Left half of the waist cover of a reception robot, between skirt and torso. Datum: robot's centre at the floor, x forward, left is +y.
- Skirt's top edge: a plane at z 808 on the axis, falling 0.35 mm per mm forward. Outline there: x -103 to 157, half width 140. The waist continues this surface.
- Tongues bonded inside the skirt, front and rear: y -45 to 45, up to 12 mm above its edge. They stand less than 0.5 mm inside the lower edge of the waist's rim, lean away from it above, and back it when it is pushed in.
- Mast tube: outer face at y 57.5; 3.9 mm tapping screws from outside at x -2.5, z 972 and 992.
- Right half: meets at y 0. Its 2.9 mm screws come from the right, at front and rear near the top, where the torso hides them.
- The seam must stay closed and even when pushed by hand.
- The tool opens along y, without moving cores. Painted.
- 300 a year.

Split at the middle, the waist becomes two open shells that leave a straight-opening tool sideways. ABS moulded in an aluminium tool gives the bosses and the lap that a formed sheet could not.

The wall is 3 mm. A band continues the skirt from 0.6 to 16 mm above its edge, so the joint looks like an intended line. Above it a ledge steps in to the narrower waist; it falls one degree outward for draft.

Two wells reach in to the mast tube and seat on it with 2.5 mm floors, so the screws pull solid plastic against steel and do not bend the wall.

Along the seam this half has a lip about 1.2 mm thick that reaches 2.5 mm into the other half. It keeps the faces level when the right half is pushed in. When this half is pushed in, the lip does not hold it: over the 200 mm from the front screw down to the rim only its own wall would resist, and the seam would step. The right half's designer is therefore asked for a tongue bonded inside each seam: 3 mm thick, shaped to the wall, reaching 8 mm behind this one, and running from 10 mm under the screw's boss to 5 mm above the ledge. This half's wall is smooth there and leaves it room. About 30 mm of edge at most is then free. By 0.062 F a²/D for the free edge of a flat plate, with D 5600 N mm for 3 mm ABS, a push of 50 N steps that by 0.5 mm; a tongue only 40 mm long, halfway down, would leave 80 mm free, and a step of 3.5 mm. The model still lacks these tongues: until the right half has them, the seam can step, and the need for an even seam is missed. Two bosses with 2.4 mm pilot holes take the seam's screws. They are cored out beyond 12 mm, which avoids thick plastic and sink marks. Their ends seat on the right half's screw wells at y -3. That half's full wall begins at y -2.7, where plain round ends would strike it and hold the seam open by 0.3 mm. So where they lie less than 3.2 mm under the skin, they stop at y -2.5, 0.2 mm clear of it.

The part in CadQuery (millimetres):

```python
"""Waist left."""

import math
import cadquery as cq

WALL = 3
LIP, LIP_PLAY, SEAM_SCREW_INSET = 2.5, 0.2, 6  # moulded shells meet in a half lap
LIP_SHIFT = 6  # the lip's faces follow the skin this far from its crest, which gives them draft
ROOT = 0.8
SKIRT_SEAM, WAIST_Z, WAIST_SLOPE = 20, 808, -0.35
# each skin: rows of station, back, front, half width and widest place; then the slope of its stations
SKIRT = ((
    (90, -292, 283, 287, SKIRT_SEAM),
    (280, -229, 256, 243, SKIRT_SEAM),
    (430, -178, 235, 209, SKIRT_SEAM),
    (580, -136, 208, 179, SKIRT_SEAM),
    (720, -112, 168, 153, SKIRT_SEAM),
    (900, -99, 96, 123, SKIRT_SEAM)), 0)
WAIST = ((
    (WAIST_Z + 0.6, -103, 157, 140, 20),
    (828, -92, 143, 126, 20),
    (860, -72, 120, 102, 20),
    (905, -62, 108, 89, 20),
    (950, -59, 107, 85, 20),
    (1004, -59, 107, 85, 20)), WAIST_SLOPE)
BELT_GAP, BELT_H, BELT_CORNER = 0.6, 16, 1  # the waist's lower band runs on from the skirt, up to a ledge
WAIST_SEAM_SCREWS = ((988, 0), (988, 180))  # station and angle from the front; inside the torso
MAST_X = -2.5
MAST_Y = 42.5
TUBE = 30
WAIST_SCREWS = ((MAST_X, 972), (MAST_X, 992))
Y = cq.Vector(0, 1, 0)


def fair(xs, ys):
    """A batten through the points: a natural cubic that runs on straight past its ends."""
    h = [b - a for a, b in zip(xs, xs[1:])]
    rise = [(b - a) / step for a, b, step in zip(ys, ys[1:], h)]
    bend = [0.0] * len(xs)
    for _ in range(30):
        for i in range(1, len(h)):
            bend[i] = (6 * (rise[i] - rise[i - 1]) - h[i - 1] * bend[i - 1] - h[i] * bend[i + 1]) / (2 * (h[i - 1] + h[i]))

    def at(x):
        i = min(max(sum(knot <= x for knot in xs) - 1, 0), len(h) - 1)
        t = min(max(x - xs[i], 0), h[i])
        start, jerk = rise[i] - h[i] * (2 * bend[i] + bend[i + 1]) / 6, (bend[i + 1] - bend[i]) / h[i]
        slope = start + bend[i] * t + jerk * t**2 / 2
        return ys[i] + start * t + bend[i] * t**2 / 2 + jerk * t**3 / 6 + slope * (x - xs[i] - t)

    return at


def battens(skin):
    rows, _ = skin
    table = [
        (widest, (front - back) / 2, (front + back) / 2 - widest, half)
        for z, back, front, half, widest in rows
    ]
    return [fair([row[0] for row in rows], column) for column in zip(*table)]


BATTENS = {skin: battens(skin) for skin in (SKIRT, WAIST)}


def skin_point(skin, z, turn, inset=0):
    """The point at station z, turned from the front, that lies inset under the skin."""
    _, slope = skin
    widest, depth, egg, half = (batten(z) for batten in BATTENS[skin])
    x = widest + depth * math.cos(turn) + egg * math.cos(turn) ** 2
    point = cq.Vector(x, half * math.sin(turn), z + slope * x)
    if inset:
        across = skin_point(skin, z, turn + 0.001) - skin_point(skin, z, turn - 0.001)
        along = skin_point(skin, z + 0.001, turn) - skin_point(skin, z - 0.001, turn)
        point = point - across.normalized().cross(along.normalized()).normalized() * inset
    return point


def body(skin, inset=0):
    """The solid within a skin, or the room inset under it."""
    rows, slope = skin
    count = 14
    low, high = rows[0][0] - inset, rows[-1][0] + inset
    stations = [low + (high - low) * k / count for k in range(count + 1)]
    sections = []
    for z in stations:
        points = [skin_point(skin, z, math.radians(11.25 * k - 90), inset) for k in range(32)]
        if z in (stations[0], stations[-1]):
            level = sum(p.z - slope * p.x for p in points) / len(points)
            points = [cq.Vector(p.x, p.y, level + slope * p.x) for p in points]
        spline = cq.Edge.makeSpline(points, periodic=True, parameters=list(range(33)))
        sections.append(cq.Wire.assembleEdges([spline]))
    return cq.Workplane(obj=cq.Solid.makeLoft(sections))


def slab(x=(-700, 700), y=(-700, 700), z=(-700, 1700), on=cq.Plane.XY()):
    """A block between limits."""
    return (
        cq.Workplane(on)
        .transformed(offset=(x[0], y[0], z[0]))
        .box(x[1] - x[0], y[1] - y[0], z[1] - z[0], centered=False)
    )


def peg(at, d, length, draft=0):
    """A round pin from a point along Y, which widens by its draft."""
    if draft:
        return cq.Solid.makeCone(d / 2, d / 2 + length * math.tan(math.radians(draft)), length, cq.Vector(at), Y)
    return cq.Solid.makeCylinder(d / 2, length, cq.Vector(at), Y)


SKIRT_TOP = cq.Plane(origin=(0, 0, WAIST_Z), xDir=(1, 0, WAIST_SLOPE), normal=(-WAIST_SLOPE, 0, 1))


def middle_seam(skin, gap=LIP_PLAY):
    """The room beyond the seam, less the lip."""
    beyond, lap = slab(y=(-700, gap / 2)), slab(y=(-LIP, LIP + gap))
    outer = body(skin, WALL / 2).translate(Y * LIP_SHIFT)
    inner = body(skin, WALL - 0.3).translate(Y * -LIP_SHIFT)
    return beyond.cut(outer.intersect(lap).cut(inner))


def seam_joints(skin, places):
    """Where the halves are screwed together, just past the lip."""
    return [skin_point(skin, z, math.radians(angle), SEAM_SCREW_INSET) - Y * WALL for z, angle in places]


def seamed(skin, outside, room, places):
    """A half's form with its seam, and bosses that are cored out from behind."""
    joints = seam_joints(skin, places)
    boss, bore, floor, hole = 7.6, 4.6, 12, 2.4
    shell = outside
    for at in joints:
        shell = shell.cut(peg(at + Y * floor, bore, 70 - floor, 0.5))
    core = room.union(middle_seam(skin))
    for at in joints:
        core = core.cut(peg(at, boss, 72, 0.5))
    for at in joints:
        core = core.union(peg(at, hole, floor + 1, -0.5))
    # near the skin the bosses end with the lip, clear of the right half's full wall
    clear = body(skin, WALL + LIP_PLAY)
    for at in joints:
        end = cq.Workplane(obj=peg(at - Y, boss + 2, 1 + WALL - LIP))
        core = core.union(end.cut(clear))
    return shell, core


def belt(inset):
    """Its ledge falls a degree outward, for draft."""
    ledge = cq.Plane(SKIRT_TOP.location * cq.Location((0, 0, BELT_H - inset), (1, 0, 0), -1))

    def on_ledge(face):
        return abs(ledge.toLocalCoords(face.Center()).z) < 0.01

    band = (
        body(SKIRT, inset)
        .intersect(slab(z=(BELT_GAP - inset, 50), on=SKIRT_TOP))
        .cut(slab(z=(0, 100), on=ledge))
    )
    if inset:
        band = band.faces("%PLANE").filter(on_ledge).edges().fillet(BELT_CORNER)
    band = band.union(body(WAIST, inset).intersect(slab(z=(-BELT_CORNER / 2, 400), on=ledge)))
    if not inset:
        foot = band.faces("%PLANE").filter(on_ledge).val().innerWires()[0]
        band = band.newObject(foot.Edges()).fillet(BELT_CORNER)
    return band


def waist_shell():
    seat = MAST_Y + TUBE / 2
    outside = belt(0)
    for x, z in WAIST_SCREWS:
        outside = outside.cut(peg((x, seat + 2.5, z), 9, 50, 1)).cut(peg((x, seat - 1, z), 5, 5))
    room = belt(WALL)
    for x, z in WAIST_SCREWS:
        room = room.cut(peg((x, seat, z), 13, 50, 1))
    # where the screw posts meet the wall
    room = room.faces("%CONE").edges("%BSPLINE").fillet(ROOT)
    return outside, room


shell, core = seamed(WAIST, *waist_shell(), WAIST_SEAM_SCREWS)
result = shell.cut(core)
```
